We need the side walls of a wheeled rover's box, two per rover and 60 a year. Each wall closes one side and carries two wheel drives. Measure from the centre of its outer face: y along, x up, z inward.

Rails 20 mm wide, and 39.4 high at their ends, butt against the inside at y = ±135. Their end corners, above and below, are rounded to 3 mm. They have M5 threads in their ends at x = ±10, and take M5 screws from above and below at z = 10. Deck and belly, 2 mm thick, lie on rails 40 mm high; their outer faces must be flush with yours, and your edges must meet them at z = 20. The box is 290 mm long.

At y = ±102, x = 2, a 20.97 mm spigot passes through, with four M3 screws on a 26 mm circle at 45°. They clamp 25 mm square blocks on both faces. Each wheel puts up to 8 N m on the wall, about its long axis. Expect mud and stones.

A wall that must also reach over the rails, above and below, is a channel. I fold it from 2 mm 5052-H32, an alloy that bends well, and powder-coat it. It is 290 long and 44 high, with flanges 20 deep and an inner bend radius of 2 mm. That leaves 40 mm inside for the 39.4 mm rails.

At each wheel, a 21.3 mm hole clears the spigot. Four notches running out of it pass the M3 screws, so the laser cuts one outline instead of five holes with thin webs.

The 8 N m goes to the two flanges, 40 mm apart, as 200 N each. At the block's lower edge, 9.5 mm from the flange, that bends a strip 25 mm wide to 200 x 9.5/16.7 = 114 MPa, against a yield of about 190.

The flange holes are drilled after folding, so bend tolerance does not shift them off their screws. The pattern is symmetrical end to end, so one part fits both sides.

The part in OpenSCAD (millimetres):

```openscad
// Side cover. A channel along y: the web's outer face is z = 0, the flanges point to +z, x is its height.

$fn = 96;

SIDES = [-1, 1];  // the rover's right and left; its nose points to -y
CLEAR_3 = 3.4;
CLEAR_5 = 5.5;
PROFILE_W = 20;
PROFILE_H = 40;
CORE_AT = 10;
TYRE_R = 78;
AXLE_Y = 102;
AXLE_Z = TYRE_R;
SHEET = 2;
BEND_R = 2;
BOX_W = 220;
BOX_L = 290;
FLANGE = 20;
BOX_H = PROFILE_H + 2 * SHEET;
BELLY_Z = 54;
MID_Z = BELLY_Z + BOX_H / 2;
RAIL_Y = (BOX_L - PROFILE_W) / 2;
FLANGE_SCREW_X = 100;
MOTOR_PCD = 26;
AXLE_BEARING_D = 21;
SPIGOT_HOLE = AXLE_BEARING_D + 0.3;
eps = 0.01;

module slot(length, d) {
    hull()
        for (s = SIDES)
            translate([s * length / 2, 0])
                circle(d = d);
}

// The holes in a side cover's web: x is the height above its middle. Each motor plate's spigot has one, with a notch for each motor screw.
module side_cover_holes() {
    for (sx = SIDES, sy = SIDES)
        translate([sx * CORE_AT, sy * RAIL_Y])
            circle(d = CLEAR_5);
    for (s = SIDES)
        translate([AXLE_Z - MID_Z, s * AXLE_Y]) {
            circle(d = SPIGOT_HOLE);
            for (a = [45, 135])
                rotate(a)
                    slot(MOTOR_PCD, CLEAR_3);
        }
}

module section() {
    outer_r = BEND_R + SHEET;
    difference() {
        hull() {
            for (s = SIDES)
                translate([s * (BOX_H / 2 - outer_r), outer_r])
                    circle(r = outer_r);
            translate([-BOX_H / 2, outer_r])
                square([BOX_H, FLANGE - outer_r]);
        }
        translate([0, SHEET + FLANGE])
            offset(r = BEND_R)
                square([PROFILE_H - 2 * BEND_R, 2 * FLANGE - 2 * BEND_R], center = true);
    }
}

difference() {
    rotate([90, 0, 0])
        linear_extrude(height = BOX_L, center = true)
            section();
    translate([0, 0, -eps])
        linear_extrude(height = SHEET + 2 * eps)
            side_cover_holes();
    for (s = SIDES)
        translate([0, s * RAIL_Y, BOX_W / 2 - FLANGE_SCREW_X])
            rotate([0, 90, 0])
                cylinder(d = CLEAR_5, h = BOX_H + 2 * eps, center = true);
}
```
